This part ends the right side of an aircraft's body, carries a rotor boom below it and receives a removable wing whose face is at y = 260.2 mm (x aft, y outward, z up from the wing's chord plane). The 16 mm boom passes at y = 243.7, z = -14.8 at x = 0 and drops 1° aft, with locating holes for 3 mm pins at x = -18 and 106, where it presses up with 46 N in front and pulls down with 32 N behind when only the front rotor gives its 14 N. Spar tubes of 10 and 5 mm end here at (x 38, z 2) and (84, -1), a socket 10 × 4.5 × 8 mm faces the wing at (63, 1.8), and a latch lever 26 mm wide turns 60° about a 2 mm pin at x = 9, y = 221.5, z = 10.5; the skins are 12.4 mm above and 4.9 below at the seam, and 150 are needed yearly.

Boom, spars, socket and latch meet here in different directions. One printed ASA piece holds them all in register, and at 150 a year a mould for these crossing bores would not pay.

A wall 4 mm thick closes the body and follows both skins, with room for glue. Its flat outer face, at y = 259.2, lies on the print bed. Two saddles reach down to 0.1 mm above the boom's axis, so that caps from below can clamp it. Over 11.4 × 16 mm, 46 N presses with only 0.25 MPa. Each saddle has two holes for M2.5 inserts, which take the 32 N pull, and one hole for the pin that clocks the boom.

The spar bores are 0.15 mm over size for glue. A pocket 26.6 mm wide takes the lever. It deepens behind the pivot, where the lever's heel lands at 60° and stops it.

The part in CadQuery (millimetres):

```python
"""Right boom rib."""

import math
import cadquery as cq

BOOM_Y, BOOM_Z = 244, 109.5
SEAM_Y = 260  # where the outer wings come off
DIHEDRAL, CHORD_RISE = 1.8, 1  # degrees: the chord plane rises outward and aft
CHORD_Z = 116.6  # the chord plane at x = y = 0
BOND = 0.15
PLAN = [(0, -274, 234), (14, -274, 232), (27, -273, 221), (39, -270, 203), (48, -257, 189), (61, -235, 168), (77, -205, 147), (90, -182, 140),
        (102, -161, 137), (116, -139, 137), (138, -113, 140), (160, -96, 143), (182, -83, 147), (220, -62, 153), (260, -40, 160)]
FOIL = [(0, 12, 8), (70, 14, 8), (120, 16, 7.5), (180, 14.5, 6.5), (260, 12.4, 4.9)]
BACK = [(-275, 5, 36, 62), (-250, 16, 39, 72), (-215, 29, 46, 92), (-176, 38, 52, 110), (-130, 43, 55, 124), (-75, 44, 55, 130), (0, 41, 50, 128),
        (80, 36, 38, 116), (150, 30, 22, 92), (200, 25, 10, 68), (235, 22, 6, 54)]
BELLY = [(-275, 4, 36, 62), (-250, 15, 38, 72), (-215, 31, 45, 92), (-176, 44, 53, 112), (-130, 54, 61, 126), (-75, 57, 62, 128), (0, 56, 60, 126),
         (80, 47, 45, 114), (150, 33, 24, 92), (200, 22, 10, 68), (235, 18, 6, 54)]
NOSE_DROOP, DROOP_FROM = 2.4, -90
END_ROUND = 14  # nose and tail
REFLEX_FROM = 0.3  # share of the chord; the reflex gives a nose-up moment of 0.02, so that the wing trims with its elevons near neutral
WING_FRAME = (
    cq.Location((0, 0, CHORD_Z))
    * cq.Location((0, 0, 0), (1, 0, 0), DIHEDRAL)
    * cq.Location((0, 0, 0), (0, 1, 0), -CHORD_RISE)
)  # the right wing's chord plane


def curve(rows, t):
    """The row at t, on smooth curves through the rows that never overshoot them."""
    t = min(max(t, rows[0][0]), rows[-1][0])
    k = min(sum(r[0] <= t for r in rows), len(rows) - 1) - 1
    h = rows[k + 1][0] - rows[k][0]
    s, out = (t - rows[k][0]) / h, []
    for i in range(1, len(rows[0])):
        a, b, c = ((rows[j + 1][i] - rows[j][i]) / (rows[j + 1][0] - rows[j][0]) for j in (max(k - 1, 0), k, min(k + 1, len(rows) - 2)))
        p, q = (2 * u * v / (u + v) if u * v > 0 else 0 for u, v in ((a, b), (b, c)))
        out.append((1 + 2 * s) * (1 - s) ** 2 * rows[k][i] + s * (1 - s) ** 2 * h * p + s * s * (3 - 2 * s) * rows[k + 1][i] + s * s * (s - 1) * h * q)
    return out


def aerofoil(u, height, depth, side):
    """How far a skin lies from the chord at share u of it: round nose, crest at 29%. Aft of that both skins sink, and the camber line turns up into the trailing edge."""
    reflex = height * (max(u - REFLEX_FROM, 0) / (1 - REFLEX_FROM)) ** 2
    return math.sqrt(u) * (1 - u) ** 1.25 / 0.351 * (height - reflex if side > 0 else depth + reflex)


def parting(x, y):
    """Height of the line along which the two centre shells meet."""
    droop = NOSE_DROOP * (min(x - DROOP_FROM, 0) / (PLAN[0][1] - DROOP_FROM)) ** 2
    spread = abs(y) if abs(y) > 60 else 30 + y * y / 120
    return CHORD_Z + spread * math.tan(math.radians(DIHEDRAL)) + x * math.tan(math.radians(CHORD_RISE)) - droop


def centre_point(u, y, side):
    """The inside of the upper (side 1) or lower (-1) centre shell, at share u of the chord."""
    lead, trail = curve(PLAN, abs(y))
    x = lead + u * (trail - lead)
    crown, deck, foot = curve(BACK if side > 0 else BELLY, x)
    t = min(max((abs(y) - deck) / (foot - deck), 0), 1)
    share = (1 - t) ** 3 * (1 + 3 * t)
    ends = math.prod(math.sqrt(max(e * (2 - e), 0)) for e in (min((x - lead) / END_ROUND, 1), min((trail - x) / END_ROUND, 1)))
    hull = crown * ends * (1 - (0.4 if side > 0 else 0.1) * (y / foot) ** 2)
    wing = aerofoil(u, *curve(FOIL, abs(y)), side)
    return cq.Vector(x, y, parting(x, y) + side * (BOND / 2 + wing + (hull - wing) * share))


def skin_point(u, y, side, out):
    """The point that lies so far outside the inside of the skin, in the same section."""
    at = math.copysign(min(abs(y), SEAM_Y - 0.5), y)
    along = (centre_point(min(u + 1e-6, 1), at, side) - centre_point(max(u - 1e-6, 0), at, side)).normalized()
    normal = along.cross(centre_point(u, at + 0.4, side) - centre_point(u, at - 0.4, side)).normalized() * side
    return centre_point(u, y, side) + cq.Vector(normal.x, 0, normal.z) * (out / (normal.x ** 2 + normal.z ** 2))


def slab(x0, x1, y0, y1, z0=-40, z1=250):
    return cq.Workplane().box(x1 - x0, y1 - y0, z1 - z0, centered=False).translate((x0, y0, z0))


LATCH_X = 9
LATCH_WIDTH = 26
LATCH_FROM = 218
SADDLES, SADDLE_LONG, SADDLE_HALF = (-18, 106), 12, 15
CABLE_X = 63
INSERT_D = 3.5
INSERT_LONG = 4
SPAR_X, SPAR_H, SPAR_D = 38, 2, 10  # in the chord plane
REAR_TUBE_X, REAR_TUBE_H, REAR_TUBE_D = 84, -1, 5
RIB_FACE = SEAM_Y - 0.8
RIB_WALL = 4
BOOM_D = 16
BOOM_PIN_D = 3
BOOM_PIN_FROM = 6.4
BOOM_PIN_LONG = 10
SADDLE_SPLIT = 0.1
SADDLE_SCREW_Y = 11.6
LEVER_PIVOT = (221.5, 10.5)
LEVER_HEEL = 4.6
LEVER_OPEN = 60
LATCH_PIN_D = 2
LATCH_FLOOR = 11.3
LATCH_PLAY = 0.3
LEVER_RIB, LEVER_RIB_LOW, LEVER_RIB_END = 10, 9, 252  # it stiffens the lever where the hand bends it against its stop
LEVER_PIN_LONG = 32
ROOT_PLUG_H, ROOT_PLUG = 1.8, (10, 4.5, 8)
BOOM_PLACE = cq.Location((0, BOOM_Y, BOOM_Z))


def wing_block(ys, first, last, out):
    """What lies between the two skins, from share first to share last of the chord."""
    shares = [first + (last - first) * (k / 10) ** 1.7 for k in range(11)]
    sections = []
    for y in ys:
        a, b = (cq.Edge.makeSpline([skin_point(u, y, side, out) for u in shares], parameters=list(range(11))) for side in (1, -1))
        sections.append(cq.Wire.assembleEdges([
            a,
            cq.Edge.makeLine(a.endPoint(), b.endPoint()),
            b,
            cq.Edge.makeLine(b.startPoint(), a.startPoint()),
        ]))
    return cq.Solid.makeLoft(sections)


def along_span(x, h, d, y0, y1):
    return cq.Workplane("XZ", origin=(x, y0, h)).circle(d / 2).extrude(y0 - y1)


def latch_slab(wide, y0, y1, z0, z1=30):
    return slab(LATCH_X - wide / 2, LATCH_X + wide / 2, y0, y1, z0, z1)


def plug_window(y):
    return cq.Workplane().box(ROOT_PLUG[0] + 0.2, 18, ROOT_PLUG[1] + 0.2).translate((CABLE_X, y, ROOT_PLUG_H))


boom = WING_FRAME.inverse * BOOM_PLACE
boom_plane = cq.Plane(boom)
boom_axis = cq.Plane(boom * cq.Location((0, 0, 0), (0, 1, 0), 90))
inner = BOOM_Y - SADDLE_HALF

rib = slab(-60, 146, RIB_FACE - RIB_WALL, RIB_FACE)
for x in SADDLES:
    rib = rib.union(slab(x - SADDLE_LONG / 2, x + SADDLE_LONG / 2, inner - 1, RIB_FACE))
rib = (
    rib
    .union(latch_slab(LEVER_PIN_LONG, LATCH_FROM - 4, RIB_FACE, 8.8))
    .union(latch_slab(LEVER_PIN_LONG, LATCH_FROM - 4, inner + 1, 4.3))
    .union(slab(SPAR_X - 6.7, SPAR_X + 6.7, inner + 6, RIB_FACE))
    .union(slab(REAR_TUBE_X - 4.2, REAR_TUBE_X + 4.2, RIB_FACE - 9, RIB_FACE))
    .union(slab(CABLE_X - ROOT_PLUG[0], SADDLES[1], RIB_FACE - ROOT_PLUG[2], RIB_FACE))
)

skins = wing_block((210, 227, 243, SEAM_Y), 0.02, 0.93, -BOND).moved(WING_FRAME.inverse)
rib = rib.intersect(cq.Workplane(obj=skins))

saddle_pads = (
    cq.Workplane(boom_plane)
    .workplane(offset=SADDLE_SPLIT)
    .pushPoints([(x, 1) for x in SADDLES])
    .rect(SADDLE_LONG - 0.6, 2 * SADDLE_HALF + 2)
    .extrude(17 - SADDLE_SPLIT)
)
boom_bore = cq.Workplane(boom_axis).workplane(offset=-50).circle(BOOM_D / 2).extrude(200)
inserts = (
    cq.Workplane(boom_plane)
    .pushPoints([(x, s * SADDLE_SCREW_Y) for x in SADDLES for s in (1, -1)])
    .circle(INSERT_D / 2)
    .extrude(SADDLE_SPLIT + INSERT_LONG + 2)
)
boom_pins = (
    cq.Workplane(boom_plane)
    .pushPoints([(x, 0) for x in SADDLES])
    .circle((BOOM_PIN_D + 0.1) / 2)
    .extrude(BOOM_PIN_FROM + BOOM_PIN_LONG)
)
latch_pin = (
    cq.Workplane("YZ", origin=(LATCH_X, *LEVER_PIVOT))
    .circle((LATCH_PIN_D + 0.1) / 2)
    .extrude(20, both=True)
)

result = (
    rib
    .union(saddle_pads)
    .cut(slab(-60, 160, RIB_FACE, RIB_FACE + 9))
    .cut(boom_bore)
    .cut(inserts)
    .cut(boom_pins)
    .cut(along_span(SPAR_X, SPAR_H, SPAR_D + 0.15, 200, 270))
    .cut(along_span(REAR_TUBE_X, REAR_TUBE_H, REAR_TUBE_D + 0.15, 200, 270))
    .cut(plug_window(RIB_FACE))
    .cut(latch_slab(LATCH_WIDTH + 0.6, LATCH_FROM - 1.6, 270, LATCH_FLOOR))
    .cut(latch_slab(LATCH_WIDTH + 0.6, LATCH_FROM - 1.6, LEVER_PIVOT[0] + 4.5, LEVER_PIVOT[1] - LEVER_HEEL * math.sin(math.radians(LEVER_OPEN))))
    .cut(latch_slab(LEVER_RIB + 2 * LATCH_PLAY, LEVER_PIVOT[0], LEVER_RIB_END + 1, LEVER_RIB_LOW - LATCH_PLAY))
    .cut(latch_pin)
)
```
